- Holds the window of a flameproof lamp and closes its housing.
- Datum: the housing's front face, at 0; forward positive.
- Housing: 82 mm outside; M70 × 1.5 thread from -3 to -14, with a 70.8 mm mouth in front of it for a 2 mm O-ring.
- Window: toughened glass, 59 × 8 mm, set in 0.5 mm of cement all round. A 52 × 60 × 2 mm fibre washer and an M62 × 1 ring clamp it from behind.
- Light: from a 36 mm lens, 9.5 mm behind the datum.
- Explosion pressure, taken as 1 MPa, pushes the window outward. The joint needs at least five full turns of thread.
- It must not come loose or open by hand.
- Rain and wash-down. 100 a year.

The window has to be held from the front by metal, since cement alone would have to carry 1 MPa. A 3 mm lip with a 55 mm opening does this. The pressure on the 60 mm bore is 2.8 kN, which shears the lip's root with only 5 MPa, and the opening is much wider than the lens.

The bezel is turned from 6061-T6, the outer thread, the window's seat and the ring's thread all round one axis. The spigot is 14 mm long. Its first 3 mm are a plain neck for the O-ring, and about 10 mm of full thread remain, or 6.7 turns. Between the outer and inner threads there are about 3 mm of wall.

The flange is 6 mm thick and as wide as the housing. Two M3 holes on a 74 mm circle take a pin spanner first. Then they take locking screws, which bear on the housing's face.

The model, in CadQuery:

```python
"""Lamp bezel."""

from math import cos, radians, sin
import cadquery as cq


def ring(d, count, start=0):
    """Points evenly spaced on a pitch circle."""
    return [(d / 2 * cos(radians(start + k * 360 / count)), d / 2 * sin(radians(start + k * 360 / count))) for k in range(count)]


BEZEL_SPIGOT = 14
BEZEL_RELIEF, BEZEL_NECK = 3, 2.4  # the relief behind a bezel's thread holds its O-ring: its length, and how much smaller its diameter is than the thread's
GLASS_LIP = 3
LAMP_D = 82
LAMP_BEZEL_T = 6
LAMP_THREAD = 70
LAMP_GLASS = 55
LAMP_PINS = ring(74, 2, 90)
PANES = {  # window: its bore, the height of the lip that it lies against, the depth of its rim, and the bore of its DIN 7603 fibre washer
    "Lamp": (60, LAMP_BEZEL_T - GLASS_LIP, 8, 52)}
PANE_WASHER_T = 2
PANE_STEP = 2


def turned(*points):
    """A round piece, from the diameters and heights of its half section."""
    return cq.Workplane("XZ").polyline([(d / 2, z) for d, z in points]).close().revolve(360, (0, 0), (0, 1))


def bezel_outside(d, height, thread):
    """Flange above z = 0; below it a threaded spigot with its relief."""
    neck = thread - BEZEL_NECK
    return [(thread, -BEZEL_SPIGOT), (thread, -BEZEL_RELIEF), (neck, -BEZEL_RELIEF), (neck, 0), (d, 0), (d, height)]


def pane_seat(window):
    """A bezel's inside behind its lip: the pane's bore, a relief round the washer, and the thread of the ring that clamps both."""
    bore, lip, rim, _ = PANES[window]
    back, thread = lip - rim, bore + PANE_STEP
    return [(bore, lip), (bore, back), (thread + 0.2, back), (thread + 0.2, back - PANE_WASHER_T), (thread, back - PANE_WASHER_T), (thread, -BEZEL_SPIGOT)]


inner = cq.selectors.RadiusNthSelector(0)
outer = cq.selectors.RadiusNthSelector(-1)

bezel = turned(
    *bezel_outside(LAMP_D, LAMP_BEZEL_T, LAMP_THREAD),
    (LAMP_GLASS, LAMP_BEZEL_T), (LAMP_GLASS, LAMP_BEZEL_T - GLASS_LIP),
    *pane_seat("Lamp"),
)
bezel = bezel.faces("<Z").edges(outer).chamfer(1)
bezel = bezel.edges("%CIRCLE").edges(outer).edges("<Z").chamfer(0.3)
bezel = bezel.faces(">Z").edges(outer).fillet(1.5)
bezel = bezel.faces(">Z").edges(inner).chamfer(1)

pins = cq.Workplane("XY").pushPoints(LAMP_PINS).circle(3 / 2).extrude(LAMP_BEZEL_T)
bezel = bezel.cut(pins)

result = bezel
```
